On the left of an indoor robot, a drive wheel and a front caster share one rocking arm; five a year. Sizes are in mm from the hinge axis and the arm's middle.

- Hinge: two bushes in 11 seats, in walls with inner faces 123 apart. They run on a pin in a fixed bridge, 88 wide and 40 long, that comes down from a plate 70 above.
- Caster: 73 ahead, 22.5 inboard, its face 50 up, four M6 on a 54 square, plate 70 square. It swings 63 round its pivot, with 25 trail.
- Gearmotor: 42 across and 150 long, lying inboard of its face, which is 61.5 outboard. Axis 85 behind and 20 up; 25 pilot, four M4 on a 35 circle.
- Shock absorber: M4 on the same face, 109 behind, 6 down.
- Rubber pads 8 high on top, one 100 ahead and 22.5 inboard, one 66 behind and 38 outboard, stop the swing, 5° nose up and 7.7° down.

Bumps load the hinge with 240 N; the motor gives 4 N m.

Caster, motor and hinge ask for one horizontal face and two upright ones, so the arm is a channel: 3 mm steel S235, laser-cut, bent and zinc-plated. Steel keeps the wheel upright better than aluminium of the same thickness. The bush seats are reamed in line after bending.

The bridge passes through a window 92 x 62 in the web. At 7.7° the web moves 7 mm along it, so the bridge needs 27 of the 31 mm on each side.

Ahead of the hinge the cheeks rise to 30 mm deep, which frees the caster's swing. The outer cheek runs on to 70 ahead, past the window, and carries the caster's load to the tail. With the caster swung forward, 240 x 85 / 183 = 111 N at 64 mm bends one cheek and its strip of web with about 11 MPa. The wheel stands outboard and the caster inboard, so twist adds to that and is to be tested.

The web ends 100 behind the hinge and stays 4 mm under the plate at full swing. Only the outer cheek goes on, as the shock absorber's lug.

CAD program (CadQuery, mm):

```python
"""Left caster arm."""

import cadquery as cq

CLEAR = {2.5: 2.8, 3: 3.4, 4: 4.5, 5: 5.5, 6: 6.6}
CLINCH = {4: (5.4, 7.9, 2), 5: (6.4, 8.7, 2), 6: (8.7, 11, 4)}  # self-clinching nut: shank, body, height
SHEET_T = 3  # the bends' inside radius is the same
WHEEL_D = 150
AXLE_Z = WHEEL_D / 2
GEAR_PCD = 35
GEAR_PILOT = 25
GEAR_X = 172  # the gearbox face
FRONT_HEIGHT, FRONT_PLATE, FRONT_HOLES = 105, 70, 54
FRONT_CASTER = (88, -158)
HINGE_Y, HINGE_Z = -85, 55  # well forward against pitching in a stop; low, so that backing takes little weight off the drive wheels
ARM_OUT, ARM_IN, WEB_Z = GEAR_X + SHEET_T, 46, FRONT_HEIGHT + SHEET_T
ARM_W, ARM_X, ARM_TOP = ARM_OUT - ARM_IN, (ARM_OUT + ARM_IN) / 2, WEB_Z - HINGE_Z
ARM_NOSE, ARM_TAIL, ARM_BOSS = 110, 119, 16  # from the hinge
ARM_CHEEK, CHEEK_KNEE = 30, 34  # the cheeks' depth away from the hinge, and how far ahead of it they have risen to that
OUTER_NOSE, INNER_TAIL = 70, 40  # where they end; the outer one runs on beside the caster and takes its load to the tail
WEB_TAIL = 100  # the web ends short of the tail, and so clears the base plate when the rear pad is squeezed
ARM_WINDOW_L, CHEEK_WINDOW, CHEEK_WINDOW_D = 62, (35, 16), 36
ARM_CASTER, ARM_AXLE = (FRONT_CASTER[0] - ARM_X, FRONT_CASTER[1] - HINGE_Y), (-HINGE_Y, AXLE_Z - HINGE_Z)
PAD_D = 12
BRIDGE_W = 88
BUSH_SEAT = 11
SHOCK_FOOT = (24, 49)
ARM_SHOCK = (SHOCK_FOOT[0] - HINGE_Y, SHOCK_FOOT[1] - HINGE_Z)

half, flat, low, cheek = ARM_W / 2, ARM_W / 2 - 4 * SHEET_T, -ARM_BOSS, ARM_TOP - ARM_CHEEK

# the bent sheet
inside = (
    cq.Workplane("XY", origin=(0, -ARM_NOSE, low))
    .box(ARM_W - 2 * SHEET_T, ARM_NOSE + WEB_TAIL, ARM_TOP - SHEET_T - low, centered=(True, False, False))
    .edges("|Y and >Z")
    .fillet(SHEET_T)
)
arm = (
    cq.Workplane("XY", origin=(0, -ARM_NOSE, low))
    .box(ARM_W, ARM_NOSE + WEB_TAIL, ARM_TOP - low, centered=(True, False, False))
    .edges("|Y and >Z")
    .fillet(2 * SHEET_T)
    .cut(inside)
)

plan = (
    cq.Sketch()
    .polygon([
        (-half, -ARM_NOSE), (ARM_CASTER[0] + FRONT_PLATE / 2 + 5, -ARM_NOSE), (flat, -OUTER_NOSE), (half, -OUTER_NOSE),
        (half, WEB_TAIL), (flat - PAD_D, WEB_TAIL), (0, ARM_WINDOW_L / 2 + ARM_BOSS), (-flat, INNER_TAIL),
        (-half, INNER_TAIL), (-half, -ARM_NOSE),
    ])
    .vertices(cq.selectors.BoxSelector((1 - half, -ARM_NOSE - 1, -1), (half - 1, WEB_TAIL + 1, 1)))
    .fillet(5)
    .reset()
)
arm = arm.intersect(cq.Workplane("XY", origin=(0, 0, low)).placeSketch(plan).extrude(ARM_TOP - low))

# the bridge's ears pass here, and stay clear with either pad squeezed
window = cq.Sketch().rect(BRIDGE_W + 4, ARM_WINDOW_L).vertices().fillet(3).reset()
arm = arm.cut(cq.Workplane("XY", origin=(0, 0, low)).placeSketch(window).extrude(ARM_TOP - low))

# lug for the shock absorber
arm = arm.union(
    cq.Workplane("YZ", origin=(half, 0, 0))
    .polyline([(WEB_TAIL, low), (ARM_TAIL, low), (ARM_TAIL, cheek), (WEB_TAIL, ARM_TOP - 4 * SHEET_T)])
    .close()
    .extrude(-SHEET_T)
)

# clear of the caster's swing
arm = arm.cut(
    cq.Workplane("YZ")
    .polyline([(-ARM_NOSE, cheek), (-ARM_NOSE, low), (-ARM_BOSS, low), (-CHEEK_KNEE, cheek)])
    .close()
    .extrude(half, both=True)
)
arm = arm.cut(
    cq.Workplane("YZ")
    .polyline([(ARM_BOSS, low), (INNER_TAIL, low), (INNER_TAIL, cheek)])
    .close()
    .extrude(-half)
)
arm = arm.edges("|X").filter(lambda e: e.Center().z < cheek + 1).fillet(6)

# gearbox
arm = arm.cut(
    cq.Workplane("YZ", origin=(half, *ARM_AXLE))
    .circle((GEAR_PILOT + 0.3) / 2)
    .polarArray(GEAR_PCD / 2, 45, 360, 4)
    .circle(CLEAR[4] / 2)
    .extrude(-SHEET_T)
)

# window and shock absorber
arm = arm.cut(
    cq.Workplane("YZ", origin=(half, 0, 0))
    .pushPoints([CHEEK_WINDOW])
    .circle(CHEEK_WINDOW_D / 2)
    .pushPoints([ARM_SHOCK])
    .circle(CLINCH[4][0] / 2)
    .extrude(-SHEET_T)
)

# hinge
arm = arm.cut(cq.Workplane("YZ", origin=(half, 0, 0)).circle(BUSH_SEAT / 2).extrude(-ARM_W))

# caster plate
arm = arm.cut(
    cq.Workplane("XY", origin=(*ARM_CASTER, ARM_TOP))
    .rarray(FRONT_HOLES, FRONT_HOLES, 2, 2)
    .circle(CLINCH[6][0] / 2)
    .extrude(-SHEET_T)
)

result = arm
```
